To find the zero of a robot's swing axis, a pointed feeler on the turning column drops into a fixed notch. That notch needs a carrier on the base. Heights are from the floor.

- Base: milled land at 124 mm with an M12 thread 22 mm deep, 468 mm from the swing axis.
- Notch: on top, at 548 mm. The feeler, 5 mm thick with a blunt 90° point, comes straight down and should sink in by a little over 3 mm.
- Beside it: a sheet drum of 450 mm radius about the same axis.
- Above it: the column's deck turns at 555 mm.
- It is screwed in by hand tools and must stay put for years in damp, dusty air.
- One per robot, 300 robots a year.

The height of the notch sets how far the feeler must come down to reach it, so the length between foot and top, 424 mm, is turned as one dimension on one piece of bright C45 bar, then blackened and oiled. Blackening alone does not keep rust off in damp air, and the notch looks up and gathers water and dust. So it is filled with grease, and wiped clean before the feeler comes down.

The zero itself depends on where the notch stands sideways. A shoulder 0.02 mm out of square across its 24.4 mm leans the top over by 0.35 mm, which is 0.04° about the swing axis. So the robot's zero is measured with the post tight, and measured anew whenever the post has been loosened.

The bar is 25.4 mm thick and clears the drum by 5.3 mm. As a cantilever of that length it gives way by 1 mm for about 170 N at the tip. The feeler presses straight down, so it hardly bends the post at all.

The foot has an M12 stud 20 mm long with an undercut, so that the shoulder seats flat on the milled land. The stud can stretch over little more than the undercut's 3 mm, so a slight settling of the faces slackens it, and a dry thread would then have nothing else to keep the post from turning loose. So the thread is set with medium-strength thread locker, which hand tools can still undo. The oil is first washed off the stud and out of its hole, or the locker does not grip. A cross hole of 8 mm, 30 mm below the top, takes a bar for tightening.

The notch is simply a drill's point, 10 mm wide and 3.5 mm deep. Being round, it works at whatever angle the thread comes to rest.

The part in FreeCAD (millimetres):

```python
"""Mastering post. It stands just outside the drum and carries the notch of the swing axis, A1. The part's z = 0 is its shoulder, 124 mm above the floor"""

import FreeCAD as App
import Part
from FreeCAD import Vector

RING_H = 122
DECK_Z = 555
NOTCH_D = 10


def turn(points):
    """Revolves a profile (radius, height) about z."""
    corners = [Vector(r, 0, z) for r, z in points]
    face = Part.Face(Part.makePolygon(corners + corners[:1]))
    return face.revolve(Vector(0, 0, 0), Vector(0, 0, 1), 360)


POST_L = DECK_Z - 7 - (RING_H + 2)
# The M12 stud is washed free of oil and set with medium-strength thread locker
POST_PROFILE = [(0, -20), (4.8, -20), (6, -18.8), (6, -3), (4.8, -3), (4.8, 0), (12.2, 0), (12.7, 0.5), (12.7, POST_L - 2), (10.7, POST_L), (0, POST_L)]

# The notch is a drill's point
notch = turn([(0, POST_L + 1), (NOTCH_D / 2, POST_L + 1), (NOTCH_D / 2, POST_L - 0.5), (0, POST_L - 0.5 - 0.3 * NOTCH_D)])
cross_hole = Part.makeCylinder(8 / 2, 28, Vector(12.7 + 1, 0, POST_L - 30), Vector(-1, 0, 0))

result = turn(POST_PROFILE).cut(notch).cut(cross_hole)
Part.show(result)
```
